Please design the barrel for a hollow servo motor that turns a ball nut. Datum: the face where it meets a steel bearing housing, with distances running rearward.

- The steel housing offers a 94.98 mm bore for centring and a face 134 mm across with six M6 threads on a 121 mm circle. Some motors must be fitted 60° further round, to turn the cable away from a beam.
- Stator: 88 mm diameter, from −18 to 114 mm, bonded in.
- Rear bearing: 68 mm outside, from 130 to 142 mm. It must be free to slide as the motor warms.
- Brake: 84 mm, from 142 to 179 mm, held on a 77 mm circle. A slot in its side, 24 mm wide and 8 mm deep, runs its whole length in line with the cable socket.
- Encoder: 88 mm, from 190 to 210 mm, held by an M4 set screw through the barrel's side at 200 mm. A cap closes the end at 214 mm.
- Cable socket M16 × 1.5 in the side at 174 mm. The stator's leads have to reach it.

Torque is 14.5 N·m steady and about 35 N·m at peak. The motor gives off heat and swings in use, and dust surrounds it. Twenty a year.

Everything inside is round and on one axis, so the barrel is turned from 6061 tube. Aluminium carries the stator's heat outward and keeps the swinging mass low.

A 4 mm spigot of 94.94 mm centres it in the steel housing. The flange has six screw holes on a 121 mm circle, which gives the 60° step without a second version.

The 88 mm bore leaves an 8 mm wall. It ends at 114 mm on a small step that sets the stator's depth. Behind that, an inward web carries the 68 mm bearing seat. The seat is 0.3 mm deeper than the bearing needs, so the outer ring can move as the barrel grows.

The brake bolts to the web's rear face with three M4 screws, and a 6 mm hole through the web lets the leads pass. The socket gets a 24 mm flat spot and its own thread. Three M4 threads in the end face hold the cap, and anodising protects the surface. It also insulates, and this is a 400 V motor: anodised all over, the barrel has no sure earth. So the socket's thread and flat spot are masked and stay bare, and the metal socket, joined to the cable's earth core, earths the barrel.

The part in FreeCAD (millimetres):

```python
"""Motor housing. The datum face against the steel housing is at z = 86, and z runs rearward."""

import FreeCAD as App
import Part
from FreeCAD import Vector
from math import cos, radians, sin

UP = (0, 0, 1)
DOWN = (0, 0, -1)
PITCH = {3: 0.5, 4: 0.7, 5: 0.8, 6: 1, 8: 1.25, 10: 1.5, 12: 1.75, 14: 2, 16: 2, 20: 2.5}
CLEAR = {3: 3.4, 4: 4.5, 5: 5.5, 6: 6.6, 8: 9, 10: 11, 12: 13.5, 14: 15.5, 16: 17.5, 20: 22}  # ISO 273 medium
FINE = 1.5  # pitch of the fine threads
SLIP = 0.04
SEATED = 0.02
POINT = 0.3  # a 118 degree drill's point, in diameters


def holes(spots, way, d, depth, kind="drilled", blind=False, pitch=None):
    """Holes that start at spots: drilled, reamed or tapped; or, with a flat floor, sunk or bored."""
    return [(at, way, d, depth, kind, blind, pitch or PITCH.get(d)) for at in spots]


def polar(r, angle, z=0):
    return (r * cos(radians(angle)), r * sin(radians(angle)), z)


def circle_of(count, across, z=0, start=0):
    return [polar(across / 2, start + 360 * k / count, z) for k in range(count)]


def radial(angles, r, z, *size, **words):
    return [b for a in angles for b in holes([polar(r, a, z)], polar(-1, a), *size, **words)]


FLANGE_R = 67
FLANGE_Z = 86
THRUST = (60, 95, 18)
THRUST_SEAT_R = (THRUST[1] - SEATED) / 2
MOTOR_PCD, MOTOR_SCREWS = 121, 6
ROTOR_Z, REAR_BEARING_Z, BRAKE_Z, ENCODER_Z, MOTOR_END = (68, 200), 216, (228, 265), (276, 296), 300  # the stack inside the motor
REAR_BEARING, REAR_FLOAT = (45, 68, 12), 0.3  # 6909; its outer ring slides as the housing warms
MOTOR_R, STATOR_R, CAP_PCD, BRAKE_PCD, PLUG_Z = 52, 44, 96, 77, 260
MOTOR = [(STATOR_R, FLANGE_Z - 4, 0.5), (THRUST_SEAT_R - SLIP / 2, FLANGE_Z - 4, 0.5), (THRUST_SEAT_R - SLIP / 2, FLANGE_Z), (FLANGE_R, FLANGE_Z, 1), (FLANGE_R, FLANGE_Z + 10, 1), (MOTOR_R, FLANGE_Z + 10),
         (MOTOR_R, MOTOR_END, 0.5), (STATOR_R, MOTOR_END, 0.5), (STATOR_R, ENCODER_Z[0]), (43, ENCODER_Z[0]), (43, BRAKE_Z[0]), (REAR_BEARING[1] / 2, BRAKE_Z[0], 0.5), (REAR_BEARING[1] / 2, REAR_BEARING_Z - REAR_FLOAT),
         (30, REAR_BEARING_Z - REAR_FLOAT), (30, ROTOR_Z[1] + 8), (42.5, ROTOR_Z[1] + 8), (42.5, ROTOR_Z[1]), (STATOR_R, ROTOR_Z[1])]
LEAD_WAY_R = 38.5
MOTOR_HOLES = (holes(circle_of(MOTOR_SCREWS, MOTOR_PCD, FLANGE_Z), UP, CLEAR[6], 10) + holes(circle_of(3, CAP_PCD, MOTOR_END, 90), DOWN, 4, 8, "tapped", True)
               + holes(circle_of(3, BRAKE_PCD, BRAKE_Z[0], 90), DOWN, 4, 10, "tapped", True) + holes([(0, -LEAD_WAY_R, BRAKE_Z[0])], DOWN, 6, 20)
               + radial((270,), MOTOR_R, PLUG_Z, 24, 2, "sunk") + radial((270,), MOTOR_R - 2, PLUG_Z, 16, 8, "tapped", pitch=FINE) + radial((270,), MOTOR_R, sum(ENCODER_Z) / 2, 4, 9, "tapped"))  # the cable socket's flat spot and M16 thread are masked from anodising: bare, they earth the barrel


def chamfered(points):
    """The corners of a turned section, with its chamfers worked out."""
    out = []
    for before, p, after in zip(points[-1:] + points[:-1], points, points[1:] + points[:1]):
        here = Vector(p[0], p[1], 0)
        if len(p) > 2:
            for q in (before, after):
                corner = here + (Vector(q[0], q[1], 0) - here).normalize() * p[2]
                out.append((corner.x, corner.y))
        else:
            out.append(p)
    return out


def turned(points):
    """Solid of a section of (r, z) points, revolved about Z."""
    outline = Part.makePolygon([Vector(r, 0, z) for r, z in points + points[:1]])
    return Part.Face(outline).revolve(Vector(0, 0, 0), Vector(0, 0, 1), 360)


def pilot_of(d, depth, kind, blind, pitch):
    """Diameter and full depth of the drill that goes before a tap or reamer."""
    if kind == "tapped":
        return round(d - pitch + 0.01, 1), depth + (2 * pitch if blind else 0)
    if kind == "reamed":
        return round(d) - (0.2 if d < 13.2 else 0.5), depth + (1 if blind else 0)
    return d, depth


def drill(body, bores):
    cuts = []
    for at, way, bore_d, depth, kind, blind, pitch in bores:
        d, deep = pilot_of(bore_d, depth, kind, blind, pitch)
        pointed = blind and kind != "reamed"
        floor = [(bore_d / 2, depth), (d / 2, depth), (d / 2, deep), (0, deep + POINT * d)] if pointed else [(bore_d / 2, deep), (0, deep)]
        tool = turned(list(dict.fromkeys([(0, 0), (bore_d / 2, 0), *floor])))
        tool.Placement = App.Placement(Vector(*at), App.Rotation(Vector(*UP), Vector(*way)))
        cuts.append(tool)
    return body.cut(cuts).removeSplitter()


housing = turned(chamfered(MOTOR))
housing = drill(housing, MOTOR_HOLES)

result = housing
Part.show(result)
```
